Please design the rear half of a small camera housing that tilts by hand from level to 45° lens-down, and make it limit that travel itself.

Use the tilt axis as datum: x along it, y up, z forward, all with the camera level. The front half meets this one at z = 0, where it is 13.9 × 9.4 mm, and has 1.25 mm holes, 4.5 deep, at x ±4.75. The two are glued. The camera's back is at z 1.5 and needs support there; its 3.2 mm wide ribbon leaves rearward.

Both halves share the trunnions: cheek faces at x ±7.15, bores 4.15 mm, room to x ±10.3, an O-ring 2.5 × 1 at x ±8.45.

Behind stands the body's wall, from z −5.8 to −7.1. It has notches 2.2 mm wide at x ±3.25 with floors at y −1.12, and an upper edge at y 8.8. Fingers push with a few newtons. 200,000 a year.

The body wall already offers an edge for each end of travel, so two bars on the back do the stopping. They are 1.6 mm wide and 2.2 mm thick. Level, they rest on the notch floors 1.1 mm below the axis. They run back to 11.2 mm so that at 45° their tips still meet the wall's upper edge. Having two keeps the load off the thin shell's middle.

ABS, moulded in two plates, bonds to the other half. The shell is 4.2 mm deep with 1 mm walls and narrows to 13 × 6.8 mm at the rear.

Two pegs, 1.1 mm thick and 1.6 long, enter the 1.25 mm holes and line up the half trunnions while the glue sets. Two ribs reach forward to z 1.5 and press on the camera's back. The ribbon leaves between them through a slot of 3.4 × 1.2 mm.

CAD program (CadQuery, mm):

```python
"""Camera back. ."""

import math
import cadquery as cq

WALL = 1
DRAFT = 0.8
PLAY = 0.1
SIDES = (1, -1)
CAMERA_FACE, CAMERA_WAIST, CAMERA_BACK = (13.4, 8.8, 5.7), (13.9, 9.4), (13, 6.8, 4.2)  # width, height, depth from the axis
CAMERA_ROUND = 1.7
CAMERA_PIN_D = 3.95
CAMERA_PIN_X = 10.1
RING_BORE, RING_CORD, RING_X, RING_GROOVE = 2.5, 1, 8.45, 1.2  # an O-ring 2.5 x 1 on each trunnion keeps the tilt by friction
CAMERA_PEG_X, CAMERA_PEG_D, CAMERA_PEG_L = 4.75, 1.25, 1.6
STOP_X, STOP_W, STOP_T, STOP_L = 3.25, 1.6, 2.2, 11.2
SENSOR_L = 3
RIBBON_W = 3.2


def tan(degrees):
    return math.tan(math.radians(degrees))


def rounded(w, h, radius):
    return cq.Sketch().rect(w, h).vertices().fillet(radius)


def camera_half(size, inset=0):
    w, h, depth = size
    waist = rounded(CAMERA_WAIST[0] - 2 * inset, CAMERA_WAIST[1] - 2 * inset, CAMERA_ROUND - inset)
    end = rounded(w - 2 * inset, h - 2 * inset, CAMERA_ROUND - inset)
    half = (
        cq.Workplane("XY")
        .placeSketch(waist, end.moved(cq.Location(cq.Vector(0, 0, inset - depth))))
        .loft(ruled=True)
    )
    if not inset:
        half = half.faces("<Z").edges().fillet(0.5)
    return half


def half_pins():
    """Each half of the housing carries half of each trunnion, so the cheeks hold it shut."""
    x0 = CAMERA_WAIST[0] / 2 - 0.6
    x1, x2 = RING_X - RING_GROOVE / 2, RING_X + RING_GROOVE / 2
    flange = (RING_BORE + RING_CORD) / 2
    pin = (
        cq.Workplane("XY")
        .polyline([
            (x0, 0),
            (x0, CAMERA_PIN_D / 2),
            (x1, CAMERA_PIN_D / 2),
            (x1, RING_BORE / 2),
            (x2, RING_BORE / 2),
            (x2, flange),
            (CAMERA_PIN_X, flange - (CAMERA_PIN_X - x2) * tan(15)),
            (CAMERA_PIN_X, 0),
        ])
        .close()
        .revolve(180, (1, 0, 0), (0, 0, 0))
    )
    return pin.mirror("YZ", union=True)


def depth_of_sensor():
    return CAMERA_FACE[2] - 1.2 * WALL - SENSOR_L


depth = CAMERA_BACK[2]
back = camera_half(CAMERA_BACK).union(half_pins()).cut(camera_half(CAMERA_BACK, WALL))

peg_r = CAMERA_PEG_D / 2 - 0.75 * PLAY
peg = (
    cq.Workplane("XZ")
    .polyline([
        (0, 0.5 - depth),
        (1.2, 0.5 - depth),
        (1.2 - (depth - 0.5) * tan(DRAFT), 0),
        (peg_r, 0),
        (peg_r, CAMERA_PEG_L - 0.3),
        (peg_r - 0.3 * tan(30), CAMERA_PEG_L),
        (0, CAMERA_PEG_L),
    ])
    .close()
    .revolve(360, (0, 0, 0), (0, 1, 0))
)
for side in SIDES:
    back = back.union(peg.translate((side * CAMERA_PEG_X, 0, 0)))

for side in SIDES:
    stop = (
        cq.Workplane("YX", origin=(side * STOP_X, 0, 0.3 - depth))
        .rect(STOP_T, STOP_W)
        .extrude(STOP_L + 0.3 - depth, taper=0.5)
    )
    bearer = (
        cq.Workplane("XY", origin=(side * 2.4, 0, 0.5 - depth))
        .rect(1.2, 3)
        .extrude(depth_of_sensor() + depth - 0.5, taper=0.5)
    )  # these bear on the sensor
    back = back.union(stop).union(bearer)

ribbon = cq.Workplane("XY", origin=(0, 0.8, -depth)).rect(RIBBON_W + 0.2, 1.2).extrude(WALL)
back = back.cut(ribbon)

result = back
```
